Measure from the centre of the carriage's top: x to the rear, y across.

- Carries a printer's vertical axis on its cross carriage.
- Carriage top: 84 in x, 96 in y, with holes for M5 at x ±14, y ±37.
- The column above it covers x -38 to 5 and y ±30, but is open at the front between y ±21, back to x = 0. It has M4 threads in its foot at x -33.5 and 0.5, y ±25.5.
- A rubber buffer, 8 mm across with a 6 mm long M4 stud, stands at x -41.5, y 0, and stops the head's slider.
- The head's plate moves up and down past the front at x = -48. A strip on its back, from x -48 to -44 and y 22 to 39, moves with it.
- If the nozzle jams, it pushes up with 300 N at x = -63.
- 200 a year.

Two screw patterns and a buffer have to meet in one flat piece, so this is a plate of 6061, laser cut, then drilled, countersunk and tapped in a jig.

It is 96 mm in y, like the carriage. In x it runs from -46 to 42, 4 mm ahead of the carriage, because the buffer needs a seat there. That still leaves 2 mm to the head's plate. The moving strip would strike this front edge, so a corner is cut back to x = -42 from y = 18 outward.

The column is screwed from below with countersunk M4, whose heads must not touch the carriage. The M5 screws go down beside the column, with 2.7 mm between head and column.

A jam of 300 N levers the column about its rear edge: 300 x 68 = 20 N m, or about 265 N on each front M4. In a plate 10 mm thick, and 85 wide across the M5 holes, that moment gives 14 MPa. The thickness also takes the buffer's whole stud.

CAD program (CadQuery, mm):

```python
"""Z base."""

import cadquery as cq

CAR_L = 96
CAR_W = 84
CAR_HOLES = [(x, y) for x in (-37, 37) for y in (-14, 14)]
BASE_T = 10
BASE_X = (-46, 42)
COLUMN_X = (-38, 5)
COLUMN_W = 60
COLUMN_BOSS = 9
COLUMN_PORTS = [(x, y * (COLUMN_W - COLUMN_BOSS) / 2) for x in (COLUMN_X[0] + COLUMN_BOSS / 2, COLUMN_X[1] - COLUMN_BOSS / 2) for y in (-1, 1)]
BUFFER_X = -41.5
FLAG_Y = (22, 39)


def patch(xs, ys, radius):
    """A plate of the base's thickness with rounded corners."""
    return (
        cq.Workplane("XY")
        .center(sum(xs) / 2, sum(ys) / 2)
        .rect(xs[1] - xs[0], ys[1] - ys[0])
        .extrude(BASE_T)
        .edges("|Z")
        .fillet(radius)
    )


base = (
    patch(BASE_X, (-CAR_L / 2, CAR_L / 2), 5)
    .cut(patch((-CAR_W, -CAR_W / 2), (FLAG_Y[0] - 4, CAR_L), 2))  # the flag passes here
    .faces(">Z")
    .workplane(origin=(0, 0, 0))
    .pushPoints([(y, x) for x, y in CAR_HOLES])
    .hole(5.5)
    # Clearance holes for countersunk screws: ISO 10642
    .faces("<Z")
    .workplane(origin=(0, 0, 0))
    .pushPoints(COLUMN_PORTS)
    .cskHole(4.5, 2.24 * 4, 90)
    .faces(">Z")
    .workplane(origin=(0, 0, 0))
    .pushPoints([(BUFFER_X, 0)])
    .hole(4)
)

result = base
```
